The mast of a self-driving pallet truck needs a foot. It is a steel tube, 80 mm outside, that carries a touch screen, and people lean on that screen: allow 300 N in any direction, 685 mm above the foot.

The foot stands on a 10 mm steel top plate. Measured from the mast's axis, the plate has four M10 threads at 55 mm to the sides and 32 mm fore and aft. Its rear edge is 58 mm behind the axis. A cable slot, 48 wide, runs under the mast from the front to 22 mm behind the axis, and the cables come up inside the tube.

A deck panel covers it all. Its underside is 18 mm above the top plate, and screw heads (5.5 mm high) must fit below. One per truck, 300 a year.

Leaning gives 300 N × 685 mm = 206 Nm at the foot. The worst direction is fore and aft, where the screws are only 64 mm apart: 206/0.064 = 3.2 kN, or 1.6 kN a screw. That is light work for M10.

A plain ring plate welded round the tube is enough. I cut it by laser from S235, 10 mm thick. With the screw heads it stands 15.5 mm high and leaves 2.5 mm under the deck.

The outline is 142 x 106 mm with 14 mm corners. It gives each screw 16 mm or more to the nearest straight edge, and stays 5 mm inside the top plate's rear edge.

The middle hole is 80.4 mm, so the tube slides in, and its bore stays open for the cables. The hole only centres the tube, which ends 2 mm above the flange's underside: 0.4 mm of play over the remaining 8 mm lets it lean by 2.9 degrees, or 34 mm at the screen. A jig must hold it square to the plate while it is welded. The screw holes are 11 mm, which lets the mast be turned until the screen faces straight ahead, by 0.45 degrees either way, before tightening. They can't set it upright: if it still leans after welding, that takes shims under the flange.

The model, in build123d:

```python
"""Mast flange."""

from build123d import *

SIDES = (1, -1)  # right, left
CLEAR = {3: 3.4, 4: 4.5, 5: 5.5, 6: 6.6, 8: 9, 10: 11, 12: 13.5, 16: 17.5}
WELD_GAP = 0.4
MAST_D = 80
FLANGE_T = 10
MAST_SCREWS = (110, 64)


def holes(d, *points):
    with Locations(*points):
        Circle(d / 2, mode=Mode.SUBTRACT)


def corners_of(width, height, middle=(0, 0)):
    return [(middle[0] + s * width / 2, middle[1] + t * height / 2) for t in SIDES for s in SIDES]


with BuildPart() as flange:
    with BuildSketch():
        RectangleRounded(142, 106, 14)
        holes(MAST_D + WELD_GAP, (0, 0))
        holes(CLEAR[10], *corners_of(*MAST_SCREWS))
    extrude(amount=FLANGE_T)

result = flange.part
```
